A mechanic zeroes this dial gauge by turning its rim with oily fingers. Heights run forward from the case's shoulder. The rim turns on a 50.44 mm spigot that ends at 4.1 mm. An O-ring centred at 2.1 mm, 51 mm across when free on a 49 mm gland floor, must seal, drag lightly and hold the rim on, yet let it be prised off. A crystal 52.35 mm across seats at 5.4 mm; its snap bead, 52.88 mm across, ends 0.9 mm above that seat. A 1.7 mm peg under the crystal, centred 25.3 mm from the axis, must key rim and scale together. In front of the crystal, from 8.6 mm, two split rings 0.4 mm thick and 53.2 mm across when free must stay where they are turned. A clamp presses inwards with 160 N on a plain band 55 mm across, up to 2.6 mm. The holder's top lies 28.9 mm from the axis. 8,000 a year.

Every neighbour is round, so this is a turned ring. It starts as 6063 aluminium tube extruded with 176 ribs, which saves a knurling pass, and is polished and anodised after turning. At 57 mm across it clears the holder by 0.4 mm.

The 50.5 mm bore runs on the spigot with 0.06 mm of play. A shallow groove, 50.85 mm across, squeezes the O-ring by only 7.5 %. To come off, the ring must be squeezed 25 %, so the bezel stays on until it is prised.

Above the step the bore opens to 52.4 mm. One groove of 52.8 mm holds the crystal's bead 0.08 mm tight, and a second in front holds both split rings. The peg's 1.8 mm hole lies half in the step. It is drilled before boring, while there is metal all round the drill. The ribs stop short of the plain 55 mm band, so the clamp bears on a smooth surface at any angle.

CAD program (CadQuery, mm):

```python
"""Bezel. Here z runs forward from 4.9 mm behind the case's shoulder.
Its rear groove catches on the case's O-ring, so that it prises off with crystal and markers."""

from math import cos, pi, radians, sin
import cadquery as cq

PLAY = 0.1
SHOULDER_Z = 4.9
BEZEL_D, BEZEL_FACE_D, BEZEL_BORE, BEZEL_FRONT = 57, 55, 52.4, 15
COLLAR_D, KNURL_ZS, BEZEL_RIBS = 55, (7.8, 13.7), 176
JOURNAL_D, CATCH_D, CATCH_Z, GROOVE_D, GROOVE_Z, GROOVE_W = 50.5, 50.85, 6.55, 52.8, 13.5, 0.9
KEY_X = -25.3
KEY_HOLE = 1.8
DIAL_Z = 10.3
DIAL_T = 0.8


def polar(r, angle):
    return r * cos(radians(angle)), r * sin(radians(angle))


BEZEL_GROOVES = [(GROOVE_D, GROOVE_Z), (GROOVE_D, DIAL_Z), (CATCH_D, CATCH_Z)]  # for the markers, the crystal and the O-ring


def rod(d, z0, z1):
    """A round step along Z."""
    return cq.Workplane("XY", origin=(0, 0, z0)).circle(d / 2).extrude(z1 - z0)


def drilled(d, depth):
    """A blind hole down from z = 0, with the drill's point."""
    return (
        cq.Workplane("XZ")
        .polyline([(0, 0), (d / 2, 0), (d / 2, -depth), (0, -depth - 0.3 * d)])
        .close()
        .revolve(360, (0, 0, 0), (0, 1, 0))
    )


def ribbed(d, ribs):
    """The corners of a straight knurl with grooves of 90 degrees; a rib stands on +X."""
    root = d / 2 - 0.35 * pi * d / ribs
    return [polar(r, (k + share) * 360 / ribs) for k in range(ribs) for r, share in ((d / 2, -0.15), (d / 2, 0.15), (root, 0.5))]


def knurl(d, ribs):
    """The knurled section as a long bar, to intersect the whole part with."""
    return cq.Workplane("XY").polyline(ribbed(d, ribs)).close().extrude(d, both=True)


back = SHOULDER_Z + PLAY
bezel = (
    cq.Workplane("XZ")
    .polyline([(0, KNURL_ZS[0]), (BEZEL_D / 2, KNURL_ZS[0]), (BEZEL_D / 2, KNURL_ZS[1]), (BEZEL_FACE_D / 2, BEZEL_FRONT), (0, BEZEL_FRONT)])
    .close()
    .revolve(360, (0, 0, 0), (0, 1, 0))
    .union(rod(COLLAR_D, back, KNURL_ZS[0]))
)
for d, z in ((JOURNAL_D, back), (BEZEL_BORE, DIAL_Z)):
    bezel = bezel.cut(rod(d, z, BEZEL_FRONT))
for d, z in BEZEL_GROOVES:
    bezel = bezel.cut(rod(d, z, z + GROOVE_W))
bezel = bezel.faces("<Z").edges(cq.selectors.RadiusNthSelector(0)).chamfer(0.4)
bezel = bezel.cut(drilled(KEY_HOLE, DIAL_T).translate((KEY_X, 0, DIAL_Z)))
bezel = bezel.intersect(knurl(BEZEL_D, BEZEL_RIBS))

result = bezel
```
